Under a camera drone's lower plate runs a 20 mm tube that carries the camera and a large battery. It hangs at two places, and this part sits between tube and plate at each. From the tube's axis, the plate's flat underside is 13 mm up. M2.5 screws come down through the plate 14.5 mm to each side and go on into a separate cap below the tube, which pulls it upward. The cap also bears up against this part from 16.2 mm outward. Each screw is tightened to about 250 N. In a hard climb the tube pulls down with up to 80 N at one place. The year's need is 1,000 pieces.

This part is squeezed rather than pulled: the screws and the cap carry the weight, while it sets the height and seats the tube. Glass-filled nylon, injection moulded, does that without marking the tube.

Two posts, 6.5 mm across at the bottom, stand round the screws and reach the plate. At their narrower top about 23 mm² remains round the hole, so 250 N gives 11 MPa. Their outer edge lies 17.7 mm from the axis, which gives the cap a ledge to bear on.

Between them a 2.2 mm shell, 7 mm wide, follows the tube, and a 3 mm web ties shell and posts together up to the plate. The lower faces stop 0.2 mm above the tube's middle, so the tube seats before anything else touches. Outer walls draft by 1 degree. The screw holes are cored, narrowing to 2.8 mm at the plate.

The model, in CadQuery:

```python
"""Keel hanger."""

import math
import cadquery as cq

STOUT = 2.5  # thickness of the lower plate
BAY = 36  # between the lower plate and the plate above it; heights count from its middle
BELLY = BAY / 2 + STOUT
DRAFT, PIN_DRAFT = 1, 0.6  # of walls, and of cored holes
BLEND = 1  # inside corners of mouldings; those between web and posts take half
CLAMP_GAP = 0.2  # each half of a clamp stops short of the tube's middle
CLEAR = {2.5: 2.8, 3: 3.4}  # clearance holes
KEEL_D = 20
WEB = 3  # of clamps and hangers
KEEL_DROP = 33.5
HANGER_WIDTH = 7
HANGER_BOLT = 14.5
HANGER_POST = 6.5
HANGER_WALL = 2.2


def tan(degrees):
    return math.tan(math.radians(degrees))


diameter = KEEL_D
wall = HANGER_WALL
width = HANGER_WIDTH
height = KEEL_DROP - BELLY
bolt = HANGER_BOLT
post = HANGER_POST
screw = 2.5

half = (
    cq.Workplane("XY", origin=(0, 0, CLAMP_GAP))
    .rect(width, 2 * diameter)
    .extrude(diameter, taper=DRAFT)
    .intersect(cq.Workplane("YZ").circle(diameter / 2 + wall).extrude(width, both=True))
)

plan = (
    cq.Sketch()
    .rect(WEB, 2 * bolt)
    .push([(0, bolt), (0, -bolt)])
    .circle(post / 2)
    .reset()
    .clean()
    .vertices(cq.selectors.BoxSelector((-WEB / 2 - 0.01, -2 * bolt, -1), (WEB / 2 + 0.01, 2 * bolt, 1)))
    .fillet(BLEND / 2)
    .reset()
)
web = (
    cq.Workplane("XY", origin=(0, 0, CLAMP_GAP))
    .placeSketch(plan)
    .extrude(height - CLAMP_GAP, taper=DRAFT)
)

core = cq.Solid.makeCone(CLEAR[screw] / 2 + height * tan(PIN_DRAFT), CLEAR[screw] / 2, height - CLAMP_GAP)
holes = (
    cq.Workplane("XY", origin=(0, 0, CLAMP_GAP))
    .pushPoints([(0, bolt), (0, -bolt)])
    .eachpoint(lambda loc: core.moved(loc), True)
)

tube = cq.Workplane("YZ").circle(diameter / 2).extrude(width, both=True)

result = half.union(web).cut(holes).cut(tube)
```
